- Cools six TO-247 transistors standing in a row on a circuit board; up to 7 W each, in air blown along the row at 40 °C or a little more.
- Datum: x from the row's leads, positive toward the transistors' fronts; y along the row from its middle; z from the board's top.
- Transistors: y ±11, ±33, ±55; M3 screw holes at z 20, bodies up to z 26.2. Their backs, with a 0.5 mm insulating pad, end at x -3.2. M3 x 12 screws enter 6 mm deep.
- Solder lands reach x -1.5 and need 4 mm, along the board, to bare metal standing on it.
- A thermistor on the board at x -10, y 22, under 2 mm tall and 4 across, must sense the sink.
- Room: x -31 to 8, y ±70, z up to 34.6.
- It is screwed to the 2 mm board from below.
- 60,000 a year.

42 W has to pass into air that flows along the row, so a constant section with lengthwise fins fits. That is an extrusion in 6063-T6, sawn to 128 mm, then drilled and tapped.

An 8 mm spine backs the transistors. Seven fins, 1.3 thick and 18 long, stand behind it at 4.6 pitch. Their faces total 7 × 2 × 18 × 128 = 32,000 mm²; at about 30 W/m²K the sink runs some 43 K above the air. The top fin also reaches 9 mm forward over the transistors, where the room is free.

The M3 holes at z 20 fall midway between two fins, so the drill comes out in a 3.3 mm gap and cuts no fin.

The foot is 9 wide and starts at x -5.5, which keeps the 4 mm from the lands. Two tapped holes at y ±61 run up into the spine. A pocket 5 across and 2 deep takes the thermistor.

CAD program (OpenSCAD, mm):

```openscad
// Heat sink.

$fn = 96;

ROW_PITCH = 44; // twice the transistors' pitch
FET_Y = [for (k = [0:5]) (k - 2.5) * ROW_PITCH / 2];
FET_BACK = 2.7;
FET_HOLE_Z = 20;
PAD_T = 0.5;
PAD_H = 29;
SINK_L = 128;
SINK_X = -FET_BACK - PAD_T;
SPINE = 8;
SINK_FOOT = 61;
FOOT_X = -5.5; // the foot stands 4 clear of the transistors' lands
FOOT_W = 9;
FOOT_STEP = 2.5;
PROBE = [FOOT_X - FOOT_W / 2, ROW_PITCH / 2]; // a thermistor lies in this pocket of the foot, in gap filler
PROBE_D = 5;
PROBE_H = 2;
FIN_T = 1.3;
FIN_PITCH = 4.6;
FIN_BACK = 18;
FIN_FRONT = 9;
FIN_Z = [for (k = [0:6]) FET_HOLE_Z + (k - 3.5) * FIN_PITCH];
SINK_FEET = [for (s = [-1, 1]) [-8.3, s * SINK_FOOT]];

back = SINK_X - SPINE;
heel = FOOT_X - FOOT_W;
top = FIN_Z[len(FIN_Z) - 1] + FIN_T / 2;
eps = 0.01;

module fin(start, end) {
    hull()
        for (x = [start + FIN_T / 2, end - FIN_T / 2])
            translate([x, 0])
                circle(d = FIN_T);
}

module sink() {
    rotate([90, 0, 0])
        linear_extrude(height = SINK_L, center = true) {
            polygon([
                [heel, 0], [FOOT_X, 0], [FOOT_X, FOOT_STEP], [SINK_X, FOOT_STEP],
                [SINK_X, top], [back, top], [back, FIN_Z[0]], [heel, FIN_Z[0]],
            ]);
            for (z = FIN_Z)
                translate([0, z])
                    fin(back - FIN_BACK, z > PAD_H + 1 ? SINK_X + FIN_FRONT : back + 1);
        }
}

module fet_holes() {
    for (y = FET_Y)
        translate([back - eps, y, FET_HOLE_Z])
            rotate([0, 90, 0])
                cylinder(r = 1.5, h = SPINE + 2 * eps);
}

module foot_holes() {
    for (p = SINK_FEET)
        translate([p[0], p[1], -eps])
            cylinder(r = 1.5, h = 8 + eps);
}

module probe_pocket() {
    translate([PROBE[0], PROBE[1], 0])
        rotate_extrude()
            polygon([
                [0, -eps], [PROBE_D / 2, -eps],
                [PROBE_D / 2, PROBE_H], [0, PROBE_H + 0.3 * PROBE_D],
            ]);
}

difference() {
    sink();
    fet_holes();
    foot_holes();
    probe_pocket();
}
```
